A ball bearing in the top plate of a torch lifter would drop out of its seat when the screw pulls down. Design what keeps it in; 300 a year.

The bearing is 24 outside and lies flush with the plate's underside. A coupling of 17 diameter turns through its middle. Four M3 screws for the motor come up from below on a 31 circle, at 45 degrees to the line of the guide rods, and can be shared.

The guide rods stand 24 to each side. Bushes of 14 diameter slide up them until they touch the plate, and the block that carries them stops 8 below it. The part and any screw heads must stay out of their way.

If the lift jams going up, the screw pulls down on the bearing with 400 N. It works inside a cover, with a little dust.

What is wanted is a thin plate with a hole smaller than the bearing. I make it 32 square, which ends 16 from the axis and misses the bushes by 1. The hole of 22 laps the bearing's outer ring by 1 all round and clears the coupling by 2.5.

The motor's screws hold it through four 3.4 holes, so it costs no fasteners and no threads.

At 400 N each side carries 100 N between screws 22 apart. The bending moment is 100 x 22 / 8 = 275 N mm. The narrowest section, beside the hole, is 5 wide and 2.5 thick, with a modulus of 5.2 mm³. The stress is 53 MPa, easy for S235.

With 3 for the screw heads it stands 5.5 below the plate, inside the 8 allowed. A laser cuts it complete; tumbling takes off the burr, which would keep it from lying flat, and zinc protects it.

The model, in FreeCAD:

```python
"""Bearing retainer."""

import math
import FreeCAD as App
import Part
from FreeCAD import Vector

UP = Vector(0, 0, 1)
CLEAR = {2: 2.4, 3: 3.4, 4: 4.5, 5: 5.5, 6: 6.6, 8: 9}


def drilled(at, way, d, depth):
    return Part.makeCylinder(d / 2, depth, Vector(*at), way)


def polar(r, angle):
    return r * math.cos(math.radians(angle)), r * math.sin(math.radians(angle))


TOP_T = 12
RETAINER, RETAINER_T = 32, 2.5
LIFT_MOTOR_PCD = 31
LIFT_MOTOR_BOSS = 22
TOP_MOTOR_HOLES = [drilled((*polar(LIFT_MOTOR_PCD / 2, a), 0), UP, CLEAR[3], TOP_T) for a in (45, 135, 225, 315)]

retainer = Part.makeBox(RETAINER, RETAINER, RETAINER_T, Vector(-RETAINER / 2, -RETAINER / 2, 0))
corners = [e for e in retainer.Edges if e.BoundBox.ZLength > RETAINER_T / 2]
retainer = retainer.makeFillet(4, corners)
retainer = retainer.cut(Part.makeCylinder(LIFT_MOTOR_BOSS / 2, RETAINER_T))
retainer = retainer.cut(TOP_MOTOR_HOLES)

result = retainer
Part.show(result)
```
